Under a robot's turret, a slip ring passes wires from the fixed hull to the turning arm. Its body turns with the turret; this part keeps its stub from turning. Two a year.

Datum: the turret axis, and the fixed face that the part stands on; heights run away from the turret.

- Two M3 threads lie behind that face, 36 mm to each side of the axis.
- The stub is 10 mm across, with one flat 4 mm from its axis. The flat runs from 8 to 15 mm height, and wires leave the stub's end at 15 mm.
- A fixed encoder, 46 mm across, reaches 5 mm height.
- Turning screw heads within 14.5 mm of the axis reach 8.2 mm height.
- The stub is already centred by its own bearings and mustn't be forced sideways.
- The only load is the slip ring's friction. Dry, dusty air.

The part has to step over an encoder and turning screws to grip a small stub, so it is a bridge on two feet. With hardly any load and two pieces a year, printed PA12 gives feet, bridge and shaped hole in one piece.

The bridge is 2.5 mm thick and lies between 9.5 and 12 mm height. That is 1.3 mm clear of the turning screw heads and wholly within the stub's flat. The feet are 12 mm across, which leaves 7 mm to the encoder.

The hole is 10.2 mm, with its flat 4.1 mm from the axis: 0.1 mm of play all round as drawn. A printed hole can come out 0.2 mm or more too small across, which would use up that play, so it is filed until the stay slides freely onto the stub. The bridge is 20 mm wide there, so 4.9 mm of nylon surrounds the round part of the hole. The foot holes are 3.4 mm for M3 screws. The stay can therefore settle where the stub centres it before the screws are tightened.

CAD program (CadQuery, mm):

```python
"""Slip ring stay. A bridge under the turret encoder; it holds the slip ring's stub by its flat, and is screwed down where the stub centres it."""

import math
import cadquery as cq

TURRET_ENCODER_PCD = 72
SLIP_RING_STUB = (10, 10)
STAY_H = 12
STAY_T = 2.5
THREAD = {2.5: (0.45, 2.9, 2, 5, 2), 3: (0.5, 3.4, 2.5, 5.5, 2.4), 4: (0.7, 4.5, 3, 7, 3.2),
          5: (0.8, 5.5, 4, 8, 4.7), 6: (1, 6.6, 5, 10, 5.2), 8: (1.25, 9, 6, 13, 6.8)}
CLEAR = {d: sizes[1] for d, sizes in THREAD.items()}

foot_y, d = TURRET_ENCODER_PCD / 2, SLIP_RING_STUB[0] + 0.2
feet = [(0, foot_y), (0, -foot_y)]
foot_r, hub_r = 6, 10

# The sides are tangent to the hub and the feet
ny = (hub_r - foot_r) / foot_y
nx = math.sqrt(1 - ny**2)
hub_x, hub_y = hub_r * nx, hub_r * ny
end_x, end_y = foot_r * nx, foot_y + foot_r * ny

# The stub's flat
flat_x = d / 2 - 1
flat_y = math.sqrt((d / 2) ** 2 - flat_x**2)

stay = (
    cq.Workplane("XY", origin=(0, 0, STAY_H - STAY_T))
    .moveTo(hub_x, hub_y)
    .lineTo(end_x, end_y)
    .threePointArc((0, foot_y + foot_r), (-end_x, end_y))
    .lineTo(-hub_x, hub_y)
    .threePointArc((-hub_r, 0), (-hub_x, -hub_y))
    .lineTo(-end_x, -end_y)
    .threePointArc((0, -foot_y - foot_r), (end_x, -end_y))
    .lineTo(hub_x, -hub_y)
    .threePointArc((hub_r, 0), (hub_x, hub_y))
    .close()
    .moveTo(flat_x, -flat_y)
    .lineTo(flat_x, flat_y)
    .threePointArc((-d / 2, 0), (flat_x, -flat_y))
    .close()
    .extrude(STAY_T)
)
stay = stay.union(cq.Workplane("XY").pushPoints(feet).circle(foot_r).extrude(STAY_H))
stay = stay.cut(cq.Workplane("XY").pushPoints(feet).circle(CLEAR[3] / 2).extrude(STAY_H))

result = stay
```
